Two of these, closed on each other, hold the front camera of a small drone and let the user tilt it with a finger. Sizes are from the tilt axis and the camera's middle plane.
- The camera is 8.4 mm long along the axis and 8 mm high. It reaches from 0.1 mm behind the axis to 4.3 mm ahead. Its lens is 6 mm across and ends 10.8 mm ahead. A 1.2 mm lead leaves at the back.
- The body's bearings are two ribs, 1.3 mm thick, with inner faces 6.3 mm either side of the middle and bores of 4.16 mm. They part at the axis, half in each shell of the body, so the holder is laid in before the body closes. An O-ring 4 × 1 on each side is to give the friction.
- Tilt runs from level to 90° down. Body faces that can stop it lie 7.0 mm below the axis, aft of it, and 7.15 mm ahead of it, above the lens.
- The opening in the nose is 11.6 mm wide.
- 200,000 a year.

Splitting the holder at its middle plane lets both halves come from one mould. Each has a 1.4 mm peg on one side and a tight socket on the other, so two copies press together face to face. ABS suits this press fit and the 1.2 mm wall.

The half barrel is 5.5 mm wide, which leaves 0.8 mm to the bearing rib. The 1 mm O-ring is squeezed by 0.2 mm there and holds the tilt. The 4 mm trunnion runs 0.3 mm past the rib.

A hood 8.6 mm across stands 11.2 mm out. It covers the lens by 0.4 mm and gives the finger something to push. A rib behind the camera keeps it forward.

The stop is a lug at 45° with a round end. That end lies 7.0 mm behind the axis and as far below it on one half, which stops the level position, or above it on the other, which stops the 90° position.

The model, in build123d:

```python
"""Cradle half. Z runs outward along the tilt axis from the camera's middle plane, and the lens looks along -X. Y points up on one half and down on the other."""

import math
from build123d import *

DRAFT = 1.0  # outer walls
PIN_DRAFT = 0.6  # ribs, bosses and cored holes
PILLAR = 3.4  # under the peg and round the socket
GRIP = 0.04  # of a press fit in plastic
CRADLE_R = 7.2
CRADLE_HALF = 5.5
CRADLE_WALL = 1.2
TRUNNION = 4
CHEEK_Y = 6.3
STOP_R = 8.5
CAMERA_LENS = 6
HOOD_D, HOOD_OUT = 8.6, 11.2
LOW = (Align.CENTER, Align.CENTER, Align.MIN)


def tan(degrees):
    return math.tan(math.radians(degrees))


def rectangle(x0, x1, y0, y1, radius=0):
    return [(x0, y0, radius), (x1, y0, radius), (x1, y1, radius), (x0, y1, radius)]


def outline(corners, inset=0.0, z=0.0):
    """The lines and arcs through rounded corners, moved inward by inset."""
    points = [Vector(x, y, z) for x, y, _ in corners]
    way = math.copysign(1, sum(a.cross(b).Z for a, b in zip(points, points[1:] + points[:1])))
    turns = []
    for k, (_, _, radius) in enumerate(corners):
        a, b = (points[k] - points[k - 1]).normalized(), (points[(k + 1) % len(points)] - points[k]).normalized()
        corner = points[k] + Vector(0, 0, way).cross(a + b) * (inset / (1 + a.dot(b)))
        turn = way * a.cross(b).Z / (1 + a.dot(b))
        run = abs(turn) * max(radius - math.copysign(1, turn) * inset, 0.3) if radius else 0
        turns.append((corner - a * run, a, corner + b * run))
    edges = []
    for (start, heading, end), (following, _, _) in zip(turns, turns[1:] + turns[:1]):
        if (end - start).length > 1e-6:
            edges.append(Edge.make_tangent_arc(start, heading, end))
        if (following - end).length > 1e-6:
            edges.append(Edge.make_line(end, following))
    return edges


def wall_between(a, b):
    """The flat or conical face between two edges of outlines that lie one over the other."""
    if a.geom_type == GeomType.LINE:
        return Face(Wire.make_polygon([a @ 0, a @ 1, b @ 1, b @ 0]))
    if math.dist(tuple(a.arc_center)[:2], tuple(b.arc_center)[:2]) > 1e-6:
        return Face.make_surface_from_curves(a, b)
    return Face.revolve(Edge.make_line(a @ 0, b @ 0), math.degrees(a.length / a.radius), Axis(a.arc_center, (a @ 0 - a.arc_center).cross(a % 0)))


def drafted(corners, levels, plane=Plane.XY):
    """A solid through an outline at levels (height, inset)."""
    rims = [outline(corners, inset, z) for z, inset in levels]
    walls = [wall_between(a, b) for lower, upper in zip(rims, rims[1:]) for a, b in zip(lower, upper)]
    return Solid(Shell([Face(Wire(rims[0])), *walls, Face(Wire(rims[-1]))])).transform_shape(plane.reverse_transform)


def rib(x0, x1, y0, y1, tip, root, radius=0):
    """A drafted rib that has these sizes at its tip."""
    return drafted(rectangle(x0, x1, min(y0, y1), max(y0, y1), radius), [(tip, 0), (root, -abs(root - tip) * tan(PIN_DRAFT))])


def pins(places, d, tip, root):
    """Drafted bosses or cored holes that have this diameter at their tips."""
    high, way = abs(root - tip), math.copysign(1, root - tip)
    return [Solid.make_cone(d / 2, d / 2 + high * tan(PIN_DRAFT), high, Plane((x, y, tip), z_dir=(0, 0, way))) for x, y in places]


def bores(places, d, z0, z1):
    """Short cylinders without draft, for the trunnion, the peg and its socket."""
    return [Solid.make_cylinder(d / 2, abs(z1 - z0), Plane((x, y, min(z0, z1)))) for x, y in places]


def cradle_openings():
    """The bores for the lens and for the lead."""
    return [Solid.make_cylinder(d / 2, HOOD_OUT - 3, Plane((way * (CRADLE_R - 2.6), 0, 0), z_dir=(way, 0, 0))) for d, way in ((CAMERA_LENS + 0.1, -1), (2.4, 1))]


peg, socket = (2.2, 4.4), (2.2, -4.4)
with BuildPart() as half:
    Cone(CRADLE_R, CRADLE_R - CRADLE_HALF * tan(DRAFT), CRADLE_HALF, align=LOW)
    fillet(half.edges().sort_by(Axis.Z)[-1], 1)
    with BuildSketch():  # the stop
        with Locations(Rot(0, 0, 45) * Pos(STOP_R - 1.1, 0)):
            SlotCenterToCenter(2.2, 2)
    extrude(amount=2.5)
    with BuildSketch():  # the lens hood
        Polygon((0, 0), (0, HOOD_D / 2), (0.7 - HOOD_OUT, HOOD_D / 2), (-HOOD_OUT, HOOD_D / 2 - 0.7), (-HOOD_OUT, 0), align=None)
    revolve(axis=Axis.X, revolution_arc=180)
    add(pins([(0, 0)], 2 * (CRADLE_R - CRADLE_WALL) - 0.1, CRADLE_HALF - CRADLE_WALL, -1), mode=Mode.SUBTRACT)
    add(pins([peg, socket], PILLAR, 0, CRADLE_HALF - 0.6))
    add(rib(0.2, 1.2, -6.2, 6.2, 2, CRADLE_HALF - 0.6))  # backs the camera
    add(bores([(0, 0)], TRUNNION, CRADLE_HALF, CHEEK_Y + 1.6))
    add(bores([peg], 1.4, -2, 0))
    add(bores([socket], 1.4 - GRIP, 0, 2.5), mode=Mode.SUBTRACT)
    add(cradle_openings(), mode=Mode.SUBTRACT)

result = half.part
```
